Please design the upper skin of a drone's left front wing. x runs outward from the aircraft's middle, y aft, z up from the chord plane, where it meets the lower skin.

The outer form is fixed:

| x | Leading edge | Trailing edge |
|---|---|---|
| 235 (root) | 146 | 725 |
| 600 | 112 | 373 |
| 1600 | -92 | 73 |
| 1770 (tip) | 9 | 22 |

Over most of the span it is highest, 10% of the chord, about a third back.

It needs access to two lock screws at x = 255, y = 372 and 455; room for a 14 mm mounting boss at about x = 1036, y = 120, and for an 18 x 32 mm connector at y = 158; and a gap for an elevator, 462 mm along the trailing edge from x = 510 and 56 mm deep.

A spar, ribs and webs inside carry the bending. Ultimate air load is about 3 kPa. Rain, sun, 40 °C. 60 a year; laminating hours are too dear.

Since the spar takes the bending, the skin holds its shape and passes air load to the ribs. Bonded to the lower skin, it also closes the tube that keeps the wing from twisting, so a crack or an open seam must be mended before flight. I vacuum-form it from polycarbonate in a female mould, so the outside comes out true and smooth, and rout the edges and openings afterwards. It also survives knocks in the trailer. Bare, it would yellow and turn brittle in the sun, so it is painted grey, with a paint made for polycarbonate, as strong solvents craze it.

The wall is 1.4 mm. Over 0.34 m² that is about 0.6 kg. Polycarbonate is soft, so the skin depends on the webs and ribs beneath it.

The skin ends at the chord plane, 0.08 mm short, so the mould is open and the two skins meet round the nose and the tip. Along the trailing edge I mill the inside flat to that plane, so the wall thins there to 0.67 mm over the last 4 to 6 mm.

Openings are no larger than their job: 28 x 11 mm slots over the lock screws, a 15 mm hole for the boss, and 20 x 34 mm for the connector, 1 mm free all round. Their corners are rounded, and those of the elevator's gap get 1.5 mm, because polycarbonate cracks from sharp ones.

Left open, the two lock slots let rain run into the wing. So once the screws are tight, each slot is closed with a piece of weatherproof tape, 60 mm along the span and 35 mm wide. The slot starts only 4 mm from the root, so there the tape runs on 16 mm past the skin's edge, over the seam and onto the fuselage's fairing. On the other three sides it overlaps the slot by 12 mm. It is peeled off to reach the screws, and a new piece goes on each time the wing is fitted.

The part in FreeCAD (millimetres):

```python
"""Left front upper skin."""

import math
import FreeCAD as App
import Part
from FreeCAD import Vector

BOND, PLAY = 0.1, 0.2  # epoxy line between bonded pieces; across a bonded tab or tube
PARTING = 0.08  # each of two skins stops this short of their joint
EDGE = 0.75  # half thickness of a trailing edge
WING_WALL = 1.4
UPPER = (0.1, 0.32, 0.6)
FRONT_ROWS = [(90, 116, 850, 0.72), (170, 138, 800, 0.68), (235, 146, 725, 0.7), (300, 149, 605, 0.77), (350, 149, 520, 0.85),
              (400, 147, 460, 0.93), (450, 142, 423, 0.99), (500, 133, 403, 1), (550, 123, 388, 1), (600, 112, 373, 1), (900, 50, 283, 1),
              (1300, -31, 163, 1), (1600, -92, 73, 1), (1660, -101, 55, 1), (1700, -90, 43, 1), (1730, -62, 34, 1), (1750, -30, 28, 1),
              (1770, 9, 22, 1)]
BOOM_X = 1035
FLAP_NOTCH = 56
FLAP_GAP = 1
HINGE_BLOCK = 10
LOCK_SLOT = (18, 28, 11)  # middle, length and width of the opening over a lock, which is taped over once the screw is tight
BOOM_SOCKET = (18, 32, 34)
HARDPOINT_BOSS = 14

# The wing's own frame: x along the span, y aft, z square to the chord plane
PIVOT = (200, 483)  # y and z at which the chord plane crosses the aircraft's middle
DIHEDRAL = -4.35
INCIDENCE = 5.5
ROOT = 235  # the seam
LOCKS = (372, 455)  # y of the two root pins
FLAP_START = 510  # x of the control surface's inner end
FLAP_LENGTH = 440
BOOM_SCREW = 122  # y in the aircraft
BOOM_PLUG = 160


def sin(degrees):
    return math.sin(math.radians(degrees))


def cos(degrees):
    return math.cos(math.radians(degrees))


def faired(rows, x):
    """The row at x, on curves that pass through the given rows and never overshoot them."""
    k = min(max(sum(r[0] <= x for r in rows) - 1, 0), len(rows) - 2)
    step = rows[k + 1][0] - rows[k][0]
    t, out = (x - rows[k][0]) / step, []
    for i in range(1, len(rows[0])):
        rates = [(rows[j + 1][i] - rows[j][i]) / (rows[j + 1][0] - rows[j][0]) for j in (max(k - 1, 0), k, min(k + 1, len(rows) - 2))]
        p, q = (2 * a * b / (a + b) * step if a * b > 0 else 0 for a, b in zip(rates, rates[1:]))
        out.append((1 + 2 * t) * (1 - t) ** 2 * rows[k][i] + t * (1 - t) ** 2 * p + t * t * (3 - 2 * t) * rows[k + 1][i] + t * t * (t - 1) * q)
    return out


def steepness(rows, x):
    """For each column, how much thicker a wall is across the section than square to the surface."""
    return [math.hypot(1, b - a) for a, b in zip(faired(rows, x - 0.5), faired(rows, x + 0.5))]


def spread(a, b, count):
    """Stations from a to b, closer together at both ends."""
    return [a + (b - a) * (1 - cos(180 * k / count)) / 2 for k in range(count + 1)]


def solve(f, lo, hi):
    """Where f changes its sign between lo and hi."""
    rising = f(hi) > f(lo)
    for _ in range(30):
        mid = (lo + hi) / 2
        lo, hi = (lo, mid) if (f(mid) > 0) == rising else (mid, hi)
    return lo


def skin_height(rows, shape, x, y, wall=0):
    """Height of a wing's skin over its chord plane; with a wall, of the skin's inner face."""
    nose, tail, share = faired(rows, x)
    chord, (high, peak, straight) = tail - nose, shape
    bend = high * share / ((straight - peak) * (2 - straight - peak))

    def outer(d):
        s = max(d, 0) / chord
        if s < peak:
            return (EDGE + high * share * chord) * (1 - (1 - s / peak) ** 2) ** 0.56
        return EDGE + chord * (high * share - bend * (s - peak) ** 2 if s < straight else 2 * bend * (straight - peak) * (1 - s))

    if not wall:
        return outer(y - nose)
    sweep = steepness(rows, x)[0]
    return min(outer(y - nose + wall * sweep * sin(a)) - wall * cos(a) for a in range(-90, 30, 6))


def aerofoil(rows, shape, start, end, wall=0, count=44):
    """One side of a wing, along x and above z = 0, or the room inside it."""
    def section(x):
        nose, tail, _ = faired(rows, x)
        if wall:
            nose, tail = nose + wall * steepness(rows, x)[0], solve(lambda y: skin_height(rows, shape, x, y, wall) + 0.5, (nose + tail) / 2, tail)
        ys = [nose + (tail - nose) * (1 - cos(90 * k / 18)) for k in range(19)]
        points = [Vector(x, nose, -0.5 if wall else 0)]
        points += [Vector(x, y, skin_height(rows, shape, x, y, wall)) for y in ys[1:]]
        rim = [points[-1], points[0]] if wall else [points[-1], Vector(x, tail, 0), points[0]]
        curve = Part.BSplineCurve()
        curve.interpolate(Points=points, Parameters=[float(k) for k in range(19)])
        return Part.Wire([curve.toShape()] + [Part.makeLine(a, b) for a, b in zip(rim, rim[1:])])

    return Part.makeLoft([section(x) for x in spread(start, end, count)], True, False, False, 8)


def hollow_to(rows, shape, wall):
    """The station at which the tip becomes solid."""
    def spare(x):
        nose, tail, share = faired(rows, x)
        return share * shape[0] * (tail - nose) + EDGE - wall - 0.6

    return solve(spare, rows[-6][0], rows[-1][0] - wall)


def notch(rows, x, length):
    """Corners of the cut-out in the chord plane that takes control surfaces and their hinge blocks."""
    near, far = (Vector(x + u, faired(rows, x + u)[1], 0) for u in (45, 90))
    tail, along = near * 2 - far, (far - near).normalize()
    aft = Vector(0, 0, 1).cross(along)
    return [tail + along * u + aft * v for u, v in ((-PLAY, 10), (-PLAY, -FLAP_NOTCH), (length + PLAY, -FLAP_NOTCH), (length + PLAY, 10))]


def around(x, y, a, b):
    """Corners of a rectangle about a point in the chord plane."""
    return [Vector(x + i * a / 2, y + j * b / 2, 0) for i, j in ((-1, -1), (1, -1), (1, 1), (-1, 1))]


def prism(corners, radius, reach=400):
    """A profile with round corners, right through the chord plane."""
    face = Part.Face(Part.makePolygon(corners + corners[:1]))
    block = face.translated(Vector(0, 0, -reach)).extrude(Vector(0, 0, 2 * reach))
    return block.makeFillet(radius, [e for e in block.Edges if e.BoundBox.ZLength > reach])


place = (App.Placement(Vector(0, *PIVOT), App.Rotation(Vector(0, 1, 0), -DIHEDRAL) * App.Rotation(Vector(1, 0, 0), -INCIDENCE))
         * App.Placement(Vector(0, -PIVOT[0], 0), App.Rotation()))
to_wing = place.inverse()


def under_boom(y):
    """Where the upright line through the boom's middle at y meets the skin, in the wing's frame."""
    def at(z):
        return to_wing.multVec(Vector(BOOM_X, y, z))

    def above(z):
        p = at(z)
        return p.z - skin_height(FRONT_ROWS, UPPER, p.x, p.y)

    return at(solve(above, 380, 520))


# The upper half from the root to the tip, and the room inside it
body = aerofoil(FRONT_ROWS, UPPER, ROOT - 15, FRONT_ROWS[-1][0])
inside = aerofoil(FRONT_ROWS, UPPER, ROOT - 15 - WING_WALL, hollow_to(FRONT_ROWS, UPPER, WING_WALL), WING_WALL)

# Round hole for the hardpoint
screw = under_boom(BOOM_SCREW)
hole = Part.makeCylinder((HARDPOINT_BOSS + 1) / 2, 200, Vector(screw.x, screw.y, -100))

# The openings over the root locks and for the boom's socket
slots = [prism(around(ROOT + LOCK_SLOT[0], y, *LOCK_SLOT[1:]), 5) for y in LOCKS]
plug = under_boom(BOOM_PLUG)
slots.append(prism(around(plug.x, plug.y, BOOM_SOCKET[0] + 2, BOOM_SOCKET[1] + 2), 3.5))

flap_span = FLAP_LENGTH + 2 * (HINGE_BLOCK + FLAP_GAP)
wing_notch = prism(notch(FRONT_ROWS, FLAP_START, flap_span), 1.5)

skin = body.common(Part.makeBox(3000 - ROOT, 4000, 100 - PARTING, Vector(ROOT, -500, PARTING)))
skin = skin.cut(inside)
for tool in [wing_notch, hole] + slots:
    skin = skin.cut(tool)

result = skin
Part.show(result)
```
